- A robot's whole arm hangs on this piece, under the drive that twists it.
- Datum: the drive's output face, axis downward. Output Ø40 with a 16 mm recess, six M4 threads on Ø28, 10 deep.
- Below, the arm's nylon frame closes round it as a socket: 44.2 mm bore, outside Ø66, floor 22 mm under the datum, with a 37 mm hole through its middle. The socket is open in front over 38 mm.
- The frame is pushed up from below and must come off again without touching the drive. Tools reach it from the sides and from behind.
- Torque 48 N m peak; on Earth also 19 N m of bending.
- Nylon creeps, so the joint mustn't rely on clamping it.
- Needed: 8 a year.

The hub has to turn a metal flange joint into one that nylon can bear for years. It is a plain turned plug of 6061-T6, Ø44 × 22 mm, with pilot, seat and outside made in one chucking so that the arm runs true.

Six M4 × 30 screws go up through its whole length, 8 mm into the drive.

The frame is held by four radial M5 screws, 15 mm below the seat, at 0°, 60°, 120° and 180°, all clear of the open front. Each clamps a steel spacer, 10 mm across, into a 2 mm deep spot face. The spacers stand in the frame's wall like dowels, so torque passes by bearing. The two at 60° and 120° would both push the frame the same way sideways, and within the bore's play nothing pushes back, so the two at 0° and 180° take nearly all of it: about 48 / (2 × 0.027) = 890 N each, or 890 / (10 × 10) = 8.9 MPa on the nylon. That is a fifth of the 45 MPa or so at which PA12 yields.

The radial threads run midway between the M4 holes, with 2.2 mm of metal between them.

The part in CadQuery (millimetres):

```python
"""Arm hub."""

import math
import cadquery as cq

CLEAR = {2: 2.4, 2.5: 2.9, 3: 3.4, 4: 4.5, 5: 5.5}
TAP_DRILL, TAP_RUNOUT = {3: 2.5, 4: 3.3, 5: 4.2}, 2.5
SLIDE = 0.04
JOINT_OUT_BOLTS = (28, 6)
PILOT_D, PILOT_H = 15.95, 1.5  # spigots, for the outputs' recess of 16
HUB_D, HUB_L, HUB_SCREW_DROP, HUB_SCREW_ANGLES, HUB_THREAD = 44, 22, 15, (0, 60, 120, 180), 11
HUB_SLEEVE, HUB_SPOT = (5.3, 10, 12), 2  # steel spacers that stand in spot faces and carry the arm like dowels
HUB_PROFILE = [(0, PILOT_H), (PILOT_D / 2 - 0.4, PILOT_H), (PILOT_D / 2, PILOT_H - 0.4), (PILOT_D / 2, 0), (HUB_D / 2 - 0.5, 0), (HUB_D / 2, -0.5),
               (HUB_D / 2, 1 - HUB_L), (HUB_D / 2 - 1, -HUB_L), (0, -HUB_L)]


def radial(angle, r, z):
    return (r * math.cos(math.radians(angle)), r * math.sin(math.radians(angle)), z)


def make_arm_hub():
    hub = (
        cq.Workplane("XZ")
        .polyline(HUB_PROFILE)
        .close()
        .revolve(360, (0, 0, 0), (0, 1, 0))
        .copyWorkplane(cq.Workplane("XY"))
        .polarArray(JOINT_OUT_BOLTS[0] / 2, 30, 360, JOINT_OUT_BOLTS[1])
        .hole(CLEAR[4])
    )
    for angle in HUB_SCREW_ANGLES:
        side = cq.Plane(origin=radial(angle, HUB_D / 2, -HUB_SCREW_DROP), xDir=(0, 0, 1), normal=radial(angle, 1, 0))
        hub = tapped(hub, side, 5, HUB_THREAD, HUB_SLEEVE[1] + SLIDE, HUB_SPOT)
    return hub


def tapped(body, plane, d, thread, spot_d, spot_depth):
    """A blind thread under a spot face, with the tap drill's hole beyond it."""
    return (
        body.copyWorkplane(cq.Workplane(plane))
        .pushPoints([(0, 0)])
        .cboreHole(d, spot_d, spot_depth, thread)
        .copyWorkplane(cq.Workplane(plane))
        .pushPoints([(0, 0)])
        .hole(TAP_DRILL[d], thread + TAP_RUNOUT)
    )


result = make_arm_hub()
```
